A small motor lies at right angles to the gear train of a toy, and this gear turns the corner while slowing it by about 3.4. It spins on a fixed 1.5 mm steel rod at some 3,900 rpm, dry. Heights count from its back, which may rest on a boss at -0.05 mm. The motor's pinion has 8 teeth of module 0.4, with a 2.1 mm tip radius; its axis crosses the rod's at 3.35 mm, and it spans 4.6 to 7.9 mm from the rod. The gear must drive a 30-tooth ring of module 0.4, shifted in by 0.25 module, at a centre distance of 7.83 mm, whose faces lie at 2.65 and 5.65 mm. A stop stands at 5.95 mm. The stalled motor gives 0.53 N mm. Yearly need: 100,000.

Two gears in one moulding need no joint between them. Acetal runs dry on steel, and with both sets of teeth and the bore in the same mould half, they stay true to each other.

The crown has 27 teeth, so the ratio is 27 / 8 = 3.375. They stand 0.92 mm high, between radii of 5.15 and 5.7 mm. I end them at 5.7 mm because their tips narrow outwards, from 0.36 to 0.26 mm. The load allows it: 0.53 / 1.6 = 0.33 N, which bends the thinnest root by only about 6 MPa.

For the second mesh, 9 teeth suit the 7.83 mm centres. They are shifted out by 0.4 module to thicken their roots. The pinion runs the full 5.8 mm length and so covers the ring. The 1.15 mm disc leaves the motor's pinion 0.1 mm at its tips. Tooth pressure pushes the back onto the boss, and the bore of 1.56 mm turns freely.

The part in build123d (millimetres):

```python
"""Crown gear."""

from math import acos, cos, degrees, pi, radians, sin, tan
from build123d import *

PRESSURE_ANGLE, BACKLASH = 20, 0.04
MODULE = 0.4
PINION_TEETH = 9
CROWN_TEETH = 27
PINION_SHIFT = 0.4
PINION_ADDENDUM = 0.9
GEAR_BORE = 1.56
CROWN_L = 5.8
CROWN_DISC = 1.15
CROWN_TOOTH = 0.92
CROWN_FLANKS = [(5.15, 0.37, 0.18), (5.7, 0.61, 0.13)]  # radius, half width at root and tip


def polar(radius, angle):
    return radius * cos(radians(angle)), radius * sin(radians(angle))


def outline(points, plane=Plane.XY):
    """A polygon on a plane, facing the plane's way."""
    area = sum(a[0] * b[1] - b[0] * a[1] for a, b in zip(points, [*points[1:], points[0]]))
    with BuildSketch(plane) as sketch:
        Polygon(*(points if area > 0 else points[::-1]), align=None)
    return sketch.sketch


def disc(diameter, centres=((0, 0),), plane=Plane.XY):
    with BuildSketch(plane) as sketch:
        with Locations(*centres):
            Circle(diameter / 2)
    return sketch.sketch


def across(x):
    return Plane.YZ.offset(x)


def tooth_ring(teeth, module, shift=0.0, turn=0.0, addendum=1.0, dedendum=1.25):
    """Involute teeth; the first points along x, turned by turn."""
    angle, pitch = radians(PRESSURE_ANGLE), module * teeth / 2
    base, tip, root = pitch * cos(angle), pitch + module * (addendum + shift), pitch - module * (dedendum - shift)
    start = max(base, root)

    def flank(radius, side, middle):
        roll = acos(min(base / radius, 1))
        half = (pi / 2 + 2 * shift * tan(angle) - BACKLASH / module) / teeth + tan(angle) - angle - tan(roll) + roll
        return polar(radius, middle + side * degrees(half))

    edges = []
    for k in range(teeth):
        middle = turn + 360 * k / teeth
        edges += [Edge.make_three_point_arc(*(flank(r, side, middle) for r in (start, (start + tip) / 2, tip))) for side in (-1, 1)]
        edges.append(Edge.make_line(flank(tip, -1, middle), flank(tip, 1, middle)))
        gap = [flank(start, 1, middle), polar(root, middle + 180 / teeth), flank(start, -1, middle + 360 / teeth)]
        if root < start - 0.05:
            gap[1:2] = [flank(root, 1, middle), flank(root, -1, middle + 360 / teeth)]
        edges += [Edge.make_line(a, b) for a, b in zip(gap, gap[1:])]
    face = Face(Wire(edges))
    return face if face.normal_at().Z > 0 else -face


def pinion_teeth():
    return tooth_ring(PINION_TEETH, MODULE, PINION_SHIFT, addendum=PINION_ADDENDUM)


with BuildPart() as gear:
    extrude(disc(2 * CROWN_FLANKS[1][0] + 0.1), CROWN_DISC)
    extrude(pinion_teeth(), CROWN_L)
    top = CROWN_DISC + CROWN_TOOTH
    tooth = loft([outline([(-root, CROWN_DISC), (root, CROWN_DISC), (tip, top), (-tip, top)], across(r)) for r, root, tip in CROWN_FLANKS], ruled=True, mode=Mode.PRIVATE)
    with PolarLocations(0, CROWN_TEETH):
        add(tooth)
    extrude(disc(GEAR_BORE), CROWN_L, mode=Mode.SUBTRACT)

result = gear.part
```
